The tail of our drone is detached for transport, and this is the part that stays on the tail.

All positions: x from the centreline, y aft of the wing's leading edge, z above the ground. The foam tail cone begins at y 589, and the fuselage's mating face is at y 583. The outline there is an oval about 106.5 mm wide, from z 45 to 154.5.

The fuselage offers three lugs, at the top (z 156.5) and on the sides (x ±54, z 95). The space under each is 12.8 mm wide, starts 7 to 8 mm beneath the skin, and is free forward to y 565. An M3 screw comes inward through each lug at y 571 and reaches 5 mm past its underside. A nine-way connector, 22 × 9 mm, passes at z 68.

Up to 50 N acts across a single screw. The screws are undone hundreds of times. Make 400 yearly.

What is needed is a plate with three tongues that slide under the lugs and take a thread. The tongues point forward while their screw holes face three ways, so at 400 a year I print it in PA12 powder instead of paying for a tool with slides.

The plate fills the 6 mm between tail foam and fuselage. Its 2 mm web lies against the foam for glue, and the rim, 4 mm high and 3 to 3.5 mm wide, bears on the fuselage's face. A window of 72 × 76 mm lightens it, and a sleeve holds the connector.

Each tongue is 12 mm wide and 8 mm thick, with a chamfered nose. The side ones sit 0.2 mm further in, so that all three enter together. Nylon threads would wear out, so each tongue has a 4 mm bore for an M3 insert, with a clear hole below for the screw's end.

The screw sits 12 mm ahead of the joint: taken sideways, 50 × 12 over 8 × 12²/6 = 192 mm³ is about 3 MPa.

The part in build123d (millimetres):

```python
"""Rear ring."""

import math
from bisect import bisect
from functools import cache
from itertools import accumulate
from build123d import *

X, Y, Z = Vector(1, 0, 0), Vector(0, 1, 0), Vector(0, 0, 1)
CUT = Mode.SUBTRACT
DRAFT = 1
BODY = [(-295, 4, 56, 62, 59), (-292, 15, 49, 71, 60), (-281, 32, 41, 87, 61), (-238, 59, 27, 113, 66), (-160, 86, 16, 145, 76), (-60, 100, 10, 172, 88),
        (60, 103, 10, 195, 97), (200, 99, 10, 190, 101), (340, 86, 17, 172, 104), (460, 70, 29, 163, 108), (577, 54, 44, 155, 112),
        (700, 40, 68, 140, 114), (800, 27, 87, 131, 115), (878, 9, 104, 125, 115)]
FULLNESS = 2.4
RING_Y, RING_T, RING_WEB, RING_RIM, LUG_W, LUG_L = 577, 6, 2, 4, 14, 12
LUGS = (((0, 156.5), Z), ((54, 95), X), ((-54, 95), -X))  # x and z on the skin, and the way out
LUG_T = 8
TONGUE_T = 8
TONGUE_PLAY = (0, 0.2, 0.2)
TAIL_PLUG_Z = 68
PLUG = (22, 9, 14)


def block(x, y, z):
    return Solid.make_box(x[1] - x[0], y[1] - y[0], z[1] - z[0], Plane((x[0], y[0], z[0])))


def about(middle, size):
    return middle - size / 2, middle + size / 2


def core_pin(d, start, way, length):
    return Solid.make_cylinder(d / 2, length, Plane(start, z_dir=way))


def prism(plane, shape, span, draft=0):
    with BuildPart() as part:
        with BuildSketch(plane.offset(span[0])):
            add(shape)
        extrude(amount=span[1] - span[0], taper=draft)
    return part.part.solid()


def between(rows, count):
    """Rows at even steps, on curves that pass through the given ones and never overshoot them."""
    steps = [math.hypot(b[0] - a[0], max(abs(v - u) for u, v in zip(a[1:], b[1:]))) for a, b in zip(rows, rows[1:])]
    rates = [[(v - u) / h for u, v in zip(a, b)] for a, b, h in zip(rows, rows[1:], steps)]
    slopes = [rates[0], *([2 * p * q / (p + q) if p * q > 0 else 0 for p, q in zip(a, b)] for a, b in zip(rates, rates[1:])), rates[-1]]
    out = []
    for i in range(count):
        s, k = i * sum(steps) / (count - 1), 0
        while k < len(steps) - 1 and s > steps[k]:
            s, k = s - steps[k], k + 1
        t, h = s / steps[k], steps[k]
        out.append([(1 + 2 * t) * (1 - t) ** 2 * a + t * (1 - t) ** 2 * h * p + t * t * (3 - 2 * t) * b + t * t * (t - 1) * h * q
                    for a, b, p, q in zip(rows[k], rows[k + 1], slopes[k], slopes[k + 1])])
    return out


def oval(row):
    """The port half of a fuselage section, which reaches 1 past the middle."""
    y, half, belly, back, mid = row
    power = 2 / FULLNESS
    fine = [Vector((half + 1) * abs(math.sin(t)) ** power * (0 < k < 200) - 1, y, mid + ((back if k < 100 else belly) - mid) * abs(math.cos(t)) ** power)
            for k, t in ((k, k * math.pi / 200) for k in range(201))]
    run = [0, *accumulate((b - a).length for a, b in zip(fine, fine[1:]))]
    spots = [(bisect(run, s := run[-1] * k / 10) - 1, s) for k in range(1, 10)]
    points = [fine[0], *(fine[i] + (fine[i + 1] - fine[i]) * ((s - run[i]) / (run[i + 1] - run[i])) for i, s in spots), fine[-1]]
    ways = [Vector(way, 0, -math.tan(math.radians(DRAFT))) * (run[-1] / 10) for way in (1, -1)]
    return Wire([Edge.make_spline(points, ways, parameters=list(range(11)), scale=False), Edge.make_line(points[-1], points[0])])


def port_of(y0, y1):
    return block((0, 400), (y0, y1), (-10, 450))


@cache
def body_skin():
    return Solid.make_loft([oval(row) for row in between(BODY, 64)])


def both_halves(half):
    return (half + half.mirror(Plane.YZ)).solid()


def lug_frame(k):
    (x, z), out = LUGS[k]
    return Plane((x, RING_Y - LUG_L / 2, z), x_dir=Y, z_dir=out).location


def ring_plate(y):
    """A rim and a web, recessed from the joint but for a pad at each lug and a sleeve for the plug."""
    plate = both_halves(body_skin() & port_of(y, y + RING_T))
    station, half, belly, back, mid = next(row for row in BODY if row[0] == RING_Y)
    recess = Solid.extrude(Face(oval((RING_Y + RING_WEB, half - RING_RIM, belly + RING_RIM, back - RING_RIM, mid))), Y * 2 * (RING_T - RING_WEB)) & port_of(RING_Y, 900)
    plate -= both_halves(recess).cut(*(block((0, 30), about(0, LUG_W + 6), (-30, 8)).moved(lug_frame(k)) for k in range(len(LUGS))))
    with BuildSketch() as window:
        with Locations((0, 101)):
            RectangleRounded(72, 76, 30)
    sleeve, opening = (block(about(0, PLUG[0] + over), (y, y + RING_T), about(TAIL_PLUG_Z, PLUG[1] + over)) for over in (5, 0.4))
    return plate - prism(Plane.XZ, window.sketch, (-y + 1, -y - RING_T - 1)) + sleeve - opening


def tongue_frame(k):
    return lug_frame(k) * Pos(0, 0, -LUG_T - TONGUE_PLAY[k])


with BuildPart() as ring:
    add(ring_plate(RING_Y + RING_T))
    for k in range(len(LUGS)):
        tongue = block((0.5 - LUG_L / 2, LUG_L / 2 + 2 * RING_T), about(0, LUG_W - 2), (-TONGUE_T, 0))
        add(tongue.chamfer(0.8, None, tongue.faces().sort_by(Axis.X)[0].edges()).moved(tongue_frame(k)))
        add([core_pin(d, (0, 0, 0), -Z, depth).moved(tongue_frame(k)) for d, depth in ((4, 5), (3.4, TONGUE_T))], mode=CUT)

result = ring.part
```
